A crossed roller bearing carries the tool flange of a robot wrist, and this ring holds the bearing in its housing and carries the joint's outer seal. All heights count from the bearing's front face toward the tool. The bearing is 55 mm across, and its turning inner ring reaches 41 mm. The housing's nose, 70 mm across, ends at −1.5 mm and has six M3 threads on a 62.5 mm circle. The seal, 35 × 42 × 4 mm, runs on the flange's 35 mm neck. Behind the tool, the turning flange is 50 mm across from 5.2 mm and 64 mm across from 6.5 mm. The joint sees a tilting moment of 30 N m and occasional splashes. 1,000 are needed each year.

Clamping the bearing comes first. The ring bears on the outer race between 46 and 55 mm diameter, clear of the turning one. Its rim stops 0.5 mm short of the housing, so the screws press on the bearing and not on the nose. Left open, this gap would let splashes in past the outer race, so a bead of liquid gasket, laid inside the screw circle when the ring is fitted, fills it all round. A 55 mm recess, 1 mm deep, centres it on the race. Chamfers of 0.5 mm on the race and 0.3 mm on the recess leave only 0.2 mm of that depth to guide it. Should it slip, it sits askew on the race's chamfer, so the screws must be drawn up in turn, before the gasket sets, until the gap to the housing is equal all round.

The moment adds only 4 × 30/(6 × 0.0625) = 320 N to the worst screw, so aluminium 6061-T6 is enough. The ring is turned from tube, which wastes little metal, and painted; the recess, the face on the race and the seal bore stay bare.

The rim is 3.5 mm thick. With 3 mm screw heads on top, 1 mm is left to the turning flange. Inside the screw circle a 55 mm collar rises 2 mm higher, to hold the full 4 mm of the seal in a 42 mm bore, and still clears the flange by 0.7 mm. The screws must be tightened gently, to 0.3 N m and with thread locker, since the overhanging rim can bend. That gives 0.3/(0.2 × 0.003) = 500 N each, half as much again as the moment adds. At the recess's edge the ring is only 2.5 mm thick, and the pull of a 5.5 mm screw head, 3.75 mm away, spreads over only 5.5 + 2 × 3.75 = 13 mm of it. Both loads together bend it with 6 × 820 × 3.75/(13 × 2.5²) = 227 MPa, just under the yield point of 240 MPa. The usual 2 N m of a class 12.9 screw would give some 1,000 MPa.

Notes in the program give the liquid gasket, the paint and its bare faces, and the screws' tightening order, torque and thread locker.

The part in CadQuery (millimetres):

```python
"""Twist retainer. z points to the tool and counts from the wrist's centre; the bearing's front face lies at z = 79."""

import cadquery as cq

CLEAR = {3: 3.4, 4: 4.5, 5: 5.5, 6: 6.6, 8: 9, 10: 11, 12: 13.5, 14: 15.5, 16: 18}
LEAD = 0.5
NIP = 0.5  # the retainer stands off the housing, so that it grips the bearing's outer ring; liquid gasket fills the gap
TWIST_BEARING_X = 69
TWIST_BEARING = (30, 55, 10)
OUTPUT_X = TWIST_BEARING_X + TWIST_BEARING[2]
TWIST_NOSE_X = 77.5

back = TWIST_NOSE_X + NIP

# Flange
result = (
    cq.Workplane("XY", origin=(0, 0, back))
    .circle(35)
    .extrude(81.5 - back)
    .edges("%CIRCLE")
    .chamfer(0.3)
)

# Boss with the seal bore
result = (
    result.faces(">Z").workplane()
    .circle(27.5)
    .extrude(83.5 - 81.5)
    .faces(">Z").edges()
    .chamfer(LEAD)
    .faces(">Z").workplane()
    .hole(2 * 21)
    .faces(">Z").edges(cq.selectors.RadiusNthSelector(0))
    .chamfer(0.3)
)

# Recess for the bearing's outer ring, and relief in front of its inner ring
result = (
    result.faces("<Z").workplane()
    .circle(TWIST_BEARING[1] / 2)
    .cutBlind(-(OUTPUT_X - back))
    .faces("<Z").edges(cq.selectors.RadiusNthSelector(0))
    .chamfer(0.3)
    .faces("<Z").workplane()
    .circle(23)
    .cutBlind(-(79.5 - back))
)

# Screw holes
result = (
    result.copyWorkplane(cq.Workplane("XY", origin=(0, 0, 81.5)))
    .polarArray(62.5 / 2, 0, 360, 6)
    .hole(CLEAR[3])
)

# Aluminium 6061-T6, painted; the recess, the face on the race and the seal bore stay bare
# Fitting: lay a bead of liquid gasket all round, inside the screw circle. The M3 screws go in with thread locker;
# before the gasket sets, draw them up in turn to 0.3 N m, with the gap to the housing equal all round
```
